Two spring-loaded copper blocks run in an open slot in an insulating holder and carry welding current off a turning ring. Close that slot from the rear, and make sure the blocks can't shoot out when the holder is taken off the ring. They should also stop moving in once they have worn by 4 mm.

Take the ring's axis and the holder's rear face as datum. The holder is 206 x 124 mm with 15 mm corners, and is held by four M6 screws on a 125 mm circle at 45°. The ring is 84 mm across and stands 11 mm out of the holder. Each block's rear face is almost level with the holder's, and a terminal rises 9 mm from it. The terminal is 22 mm long and 20 mm wide with 6 mm corners, with its middle 65 mm from the axis on either side. A cable lug 18.5 mm wide is screwed on top. Each spring pushes inwards with 63 N. Both blocks are live; yearly need, 60.

The terminals already pass through this cover, so they can also be the stops. Each gets a closed window, 30 x 21 mm. That lets the 22 mm terminal move 4 mm each way and no further. Off the ring, the spring pushes the terminal against the window's edge and the block stays in, as long as the plate itself stays on the holder. In service the same edge ends the wear.

The plate is phenolic laminate, because it touches both live blocks and the screws. It is 5 mm thick and milled from sheet. The terminals stand nearly 4 mm above it, so the cable lugs sit on copper and don't clamp the plate.

The outline follows the holder. An 88 mm bore leaves 2 mm round the ring and covers the slot as far in as it can. Between bore and window 6 mm of material remains, enough for 63 N. Four 6.6 mm holes share the holder's screws. Those alone aren't enough: with them out to free the holder, nothing would fasten the plate to it, and if it slipped off the terminals the springs would shoot the blocks out. So the plate has two more holes of 4.5 mm, at (85, 40) and (-85, -40) from the axis, for M4 x 16 screws that stay in when the holder comes off. They reach 11 mm into the holder, whose designer is asked for two M4 threads there, 14 mm deep.

The model, in build123d:

```python
"""Brush keeper."""

import math
from build123d import *

CLEARANCE = {4: 4.5, 5: 5.5, 6: 6.6, 8: 9, 10: 11, 12: 13.5}


def ring_of(circle, count, start=0):
    """Places evenly spaced on a pitch circle."""
    return [polar(circle / 2, start + 360 * k / count) for k in range(count)]


def polar(radius, angle):
    return radius * math.cos(math.radians(angle)), radius * math.sin(math.radians(angle))


LID_CIRCLE = 125
HOLDER_SCREWS = ring_of(LID_CIRCLE, 4, 45)
HOLDER_L = 206
HOLDER_W = 124
HOLDER_R = 15
BLOCK_END = 76
TERMINAL_X = 65
TERMINAL_W = 20
TERMINAL_L = 2 * (BLOCK_END - TERMINAL_X)
SLOT_R = 6
KEEPER_T, KEEPER_BORE = 5, 88
KEEPER_SCREWS = [(85, 40), (-85, -40)]  # M4, into the holder: they stay in when it comes off the ring, and keep the blocks shut in
BLOCK_TRAVEL = 4  # each way: a closed window round its terminal keeps each block in the holder, and ends its wear
WINDOW_L, WINDOW_W = TERMINAL_L + 2 * BLOCK_TRAVEL, TERMINAL_W + 1
DOWN = (Align.CENTER, Align.CENTER, Align.MAX)


def on_top(places, z):
    return Locations(*[Pos(x, y, z) for x, y in places])


def bore(d, depth):
    Cylinder(d / 2, depth, align=DOWN, mode=Mode.SUBTRACT)


with BuildPart() as keeper:
    with BuildSketch():
        RectangleRounded(HOLDER_L, HOLDER_W, HOLDER_R)
        Circle(KEEPER_BORE / 2, mode=Mode.SUBTRACT)
        with Locations((TERMINAL_X, 0), (-TERMINAL_X, 0)):
            RectangleRounded(WINDOW_L, WINDOW_W, SLOT_R, mode=Mode.SUBTRACT)
    extrude(amount=KEEPER_T)
    with on_top(HOLDER_SCREWS, KEEPER_T):
        bore(CLEARANCE[6], KEEPER_T)
    with on_top(KEEPER_SCREWS, KEEPER_T):
        bore(CLEARANCE[4], KEEPER_T)

result = keeper.part
```
